Inside a robot gripper, an M6 stainless screw must move two levers at once. Design the nut that does it; 1,000 are needed a year.

The datum is the screw's axis, at the height of the lever ends. These are round, 8 mm in diameter and 12 thick. They lie one on each side, and their centres wander between 9.0 and 12.4 mm from the axis while the levers tilt from -29° to 19°. Each takes up to 180 N along the screw. The nut travels 21 mm in a slot 12.2 mm wide, whose sides are anodised aluminium. At the ends of travel there are 8.2 mm free below the datum and 18.6 above.

The gripper may close hundreds of thousands of times, with grease renewed at service. The nut shouldn't rock when one lever pulls harder.

Brass C360 runs well on a greased stainless screw and mills cleanly, so nut and forks can be one piece.

The body is 12 mm thick. With 0.1 mm on each side, the slot's walls keep it from turning. Two open slots of 8.1 mm take the lever ends. They begin 4.45 mm from the axis and run out at the sides, 13.5 mm from it, so a lever end can wander and still bear fully. The arms above and below are 3.45 mm thick. At 180 N, with the contact 3.9 mm out from where the slot's round end begins, they bend with about 35 MPa at the weakest section.

Against rocking, the thread is 25 mm long where the body is only 15 high. The extra length is a neck 10 mm wide, on the side with more room. The full 360 N spreads over 25 turns at about 1.6 MPa, which is kind to the thread.

The model, in OpenSCAD:

```openscad
// Crosshead.

$fn = 96;

eps = 0.01;

LINK_THICK = 12;
LEVER_BALL = 8;
CROSSHEAD_WIDTH = 27;
CROSSHEAD_HEIGHT = 15;
CROSSHEAD_ROOT = 8.5;
NUT_WIDTH = 10;
NUT_LENGTH = 25;  // the long thread keeps the crosshead from rocking
LEAD_SCREW_D = 6;

CORNER_R = 1;
NUT_ROOT_R = 3.5;
NUT_END_R = 0.5;


module rounded(radius) {
    offset(r = radius) offset(delta = -radius) children();
}


// Fills an inner corner at the origin, between +x and +y.
module inner_fillet(radius) {
    difference() {
        translate([-eps, -eps]) square(radius + eps);
        translate([radius, radius]) circle(radius);
    }
}


module slot(length, d) {
    hull()
        for (side = [-1, 1])
            translate([side * length / 2, 0]) circle(d = d);
}


module crosshead_outline() {
    y = CROSSHEAD_HEIGHT / 2;
    difference() {
        union() {
            rounded(CORNER_R)
                square([CROSSHEAD_WIDTH, CROSSHEAD_HEIGHT], center = true);
            rounded(NUT_END_R)
                translate([-NUT_WIDTH / 2, 0]) square([NUT_WIDTH, NUT_LENGTH - y]);
            for (side = [0, 1])
                mirror([side, 0])
                    translate([NUT_WIDTH / 2, y]) inner_fillet(NUT_ROOT_R);
        }
        for (side = [-1, 1])
            translate([side * (CROSSHEAD_ROOT + 10), 0])
                slot(20, LEVER_BALL + 0.1);
    }
}


module crosshead() {
    difference() {
        linear_extrude(LINK_THICK, center = true) crosshead_outline();
        // lead screw
        translate([0, -CROSSHEAD_HEIGHT / 2 - 0.5, 0])
            rotate([-90, 0, 0])
                cylinder(d = LEAD_SCREW_D, h = NUT_LENGTH + 2.5);
    }
}


crosshead();
```
